In a miniature gear train a motor's pinion drives this wheel, which turns the next pinion. 60,000 are needed a year.

Heights count from the deck under the gears, distances from the wheel's own axis.

- Motor pinion: 7 teeth, module 0.3, 20°, profile shift +0.5, 7.95 mm away, toothed from height 0 to 1.45. It turns at 21,000 rpm, stalls at 8.1 mN m and is rated for a third of that.
- The next pinion's spigot is 3.015 mm across, from height 0.2 up to a shoulder at 1.4. It has a 2.03 mm bore. The wheel must drive it without slip.
- Another wheel turns from height 1.65 upward.
- Under the spigot a boss 3.5 mm across rises from the deck to height 0.15. The spigot's foot may run on it.
- A shaft 5.2 mm across stands 10.65 mm away, another of 2.5 mm stands 8.55 mm away.
- Grease for life, in a closed case.

The centre distance settles the teeth: 2 × 7.95 / 0.3 = 53, less the pinion's 7, leaves 46. The profile is shifted in by 0.5, as much as the pinion's is shifted out, so the distance holds. The tips then reach 7.02 mm and pass the nearer shaft by 0.27 mm.

The wheel is 1.2 mm thick, the length of the spigot. Its underside is level with the spigot's foot, 0.05 mm above the boss, and may run on it too. The upper wheel is 0.25 mm away.

Tooth load at stall is only 8.1 / 1.05 = 7.7 N. Over 1.2 mm at module 0.3 that is 21 MPa before the form factor. The flanks decide on the hardness: at the pitch point they press on each other with about 900 MPa at stall, and with 900 / √3 = 520 MPa at the rated third of that torque. Steel of 30 HRC bears some 700 MPa for life, and more for a short stall. So hardening isn't needed. 42CrMo4 bar, bought tempered to 30 HRC, is turned and hobbed and is then finished, with no later heat to warp so thin a disc.

The bore is 3.00 mm, a press fit of 0.015 mm on the spigot. At stall it has to pass 8.1 × 46 / 7 = 53 mN m, and I estimate that it holds several times that. No key or flat is needed.

The part in CadQuery (millimetres):

```python
"""First wheel. The deck lies at Z = 2.2."""

import math
import cadquery as cq

STAGES = [(0.3, 7, 46), (0.3, 12, 45), (0.3, 11, 46), (0.3, 14, 57)]  # module, pinion, wheel: 420 to 1, all in steel
WHEEL_Z = [(2.4, 3.6), (3.85, 5.65), (5.9, 7.9), (8.15, 11.95)]
ADDENDUM, SHIFTS, BACKLASH = 0.9, (0.5, 0.35, 0.35, 0.35), 0.03  # each pinion's profile is shifted out so far, and its wheel's in
WHEEL_BORES = (3, 2.5, 3.5)


def teeth(module, count, shift=0.0, backlash=BACKLASH):
    """The outline of an involute spur gear, 20 degrees, with a tooth on +X."""
    pitch, pressure = module * count / 2, math.radians(20)
    base, tip, root = pitch * math.cos(pressure), pitch + module * (ADDENDUM + shift), pitch - module * (1.25 - shift)

    def flank(radius, side, k):
        roll = math.acos(min(base / radius, 1))
        half = (module * (math.pi / 2 + 2 * shift * math.tan(pressure)) - backlash / 2) / (2 * pitch)
        half += math.tan(pressure) - pressure - math.tan(roll) + roll
        angle = 2 * math.pi * k / count + side * half
        return radius * math.cos(angle), radius * math.sin(angle)

    middle = (root + tip) / 2
    outline = cq.Workplane("XY").moveTo(*flank(root, -1, 0))
    for k in range(count):
        outline = outline.threePointArc(flank(middle, -1, k), flank(tip, -1, k)).lineTo(*flank(tip, 1, k))
        outline = outline.threePointArc(flank(middle, 1, k), flank(root, 1, k))
        if k < count - 1:
            outline = outline.lineTo(*flank(root, -1, k + 1))
    return outline.close()


def gear(module, count, z0, z1, shift=0.0, backlash=BACKLASH):
    return teeth(module, count, shift, backlash).extrude(z1 - z0).translate((0, 0, z0))


stage = 0

module, _, count = STAGES[stage]
wheel = (
    gear(module, count, *WHEEL_Z[stage], -SHIFTS[stage])
    .faces(">Z")
    .workplane(origin=(0, 0, 0))
    .hole(WHEEL_BORES[stage])
)

result = wheel
```
